One robot a year takes four of these, one on each side of its two drive gearboxes. The bracket joins gearbox, axle bearing and base plate.

The datum is the axle's centre, 60 mm above the base plate. The gearbox's flat side has a pilot 24 mm across and 2 mm high round the axle, and M5 threads 24 mm to either side of it, both at axle height and 30 mm lower. A 6001 bearing (12 x 28 x 8) must end 12 mm out from that flat. The wheel turns 15 mm out from it. M6 x 16 screws come up through the 5 mm base plate, 22 mm to either side of the axle and 6 mm out from that flat.

The worst bearing load is 570 N upward. The gearbox also twists each bracket about the axle with 9 N m.

The bracket fills the 12 mm between gearbox and bearing face, which leaves 3 mm to the wheel. It is milled from 6061-T6 plate, 70 mm wide and 80 mm high, with its upper corners rounded.

Bearing and gearbox must share one centre, so both seats are bored in one setting: 24 mm across and 4 mm deep for the pilot, then 28 mm and 8 mm deep for the bearing, which rests on the 2 mm ledge between them.

The four gearbox screws have counterbores 5.5 mm deep. M5 heads are 5 mm high, so none stands out towards the wheel.

Two M6 holes are drilled 17 mm up into the foot and tapped 15.5 mm deep, and the screws reach 11 mm in. The 570 N upward pulls on them with 285 N each, and the 9 N m over their 44 mm spacing adds about 205 N to one of them. That makes 490 N, or about 24 N/mm2 in an M6 thread's 20.1 mm2, which is little. A 22 mm hole passes through below the axle.

The model, in build123d:

```python
"""Axle bracket. The axle is z, the gearbox lies on z = 0 and centres in the bore under the 6001 bearing."""

from build123d import *

CLEAR = {3: 3.4, 4: 4.5, 5: 5.5, 6: 6.6, 8: 9}
PITCH = {3: 0.5, 4: 0.7, 5: 0.8, 6: 1, 8: 1.25}
LEAD_IN, DRILL_POINT = 0.5, 0.6  # a drill's point, in radii
SEAT_GRIP = 0.01
BASE_Z, BASE_T = 15, 5
FLOOR_Z = BASE_Z + BASE_T
WHEEL_D = 160
AXLE_Z = WHEEL_D / 2
AXLE_BEARING = (12, 28, 8, 17.1)  # 6001
BRACKET_SEAT_D = AXLE_BEARING[1] - SEAT_GRIP
GEARBOX_PILOT = 24
GEARBOX_HOLES = [(x, y) for x in (-24, 24) for y in (0, -30)]
BRACKET_W, BRACKET_T, BRACKET_TOP, BRACKET_R, BRACKET_SCREWS = 70, 12, 20, 12, 44
BRACKET_FOOT, BRACKET_BORE = AXLE_Z - FLOOR_Z, 17
BRACKET_EYE, BRACKET_EYE_D = -35, 22
SINK_D, SINK_H = 10, 5.5
UP = (0, 0, 1)
FRONT = (0, -1, 0)


def at(point, way=UP):
    """A place whose z points that way."""
    return Location(Plane(origin=point, z_dir=way))


def pair(pitch):
    return (-pitch / 2, pitch / 2)


def section(points):
    """Half of a turned piece's section, from its corners as (radius, z)."""
    with BuildSketch(Plane.XZ) as half:
        Polygon(*points, align=None)
    return half.sketch


def blind_hole(d, depth):
    """A tapped hole down from z = 0, which ends in the tap drill's point."""
    core = (d - PITCH[d]) / 2
    with BuildPart() as hole:
        revolve(section([(0, 0), (d / 2, 0), (d / 2, 1.5 * PITCH[d] - depth), (core, 1.5 * PITCH[d] - depth), (core, -depth),
                         (0, -depth - core * DRILL_POINT)]), Axis.Z)
    return hole.part


seat, hole = BRACKET_SEAT_D / 2, blind_hole(6, BRACKET_BORE)
floor = BRACKET_T - AXLE_BEARING[2]
with BuildPart() as bracket:
    with BuildSketch() as outline:
        with Locations((0, -BRACKET_FOOT)):
            Rectangle(BRACKET_W, BRACKET_FOOT + BRACKET_TOP, align=(Align.CENTER, Align.MIN))
        fillet(outline.vertices().group_by(Axis.Y)[-1], BRACKET_R)
        with Locations((0, BRACKET_EYE)):
            Circle(BRACKET_EYE_D / 2, mode=Mode.SUBTRACT)
    extrude(amount=BRACKET_T)
    revolve(section([(0, 0), (GEARBOX_PILOT / 2, 0), (GEARBOX_PILOT / 2, floor), (seat, floor), (seat, BRACKET_T - LEAD_IN),
                     (seat + LEAD_IN, BRACKET_T), (0, BRACKET_T)]), Axis.Z, mode=Mode.SUBTRACT)
    with Locations(*[(x, y, BRACKET_T) for x, y in GEARBOX_HOLES]):
        CounterBoreHole(CLEAR[5] / 2, SINK_D / 2, SINK_H)
    with Locations(*[at((x, -BRACKET_FOOT, BRACKET_T / 2), FRONT) for x in pair(BRACKET_SCREWS)]):
        add(hole, mode=Mode.SUBTRACT)

result = bracket.part
```
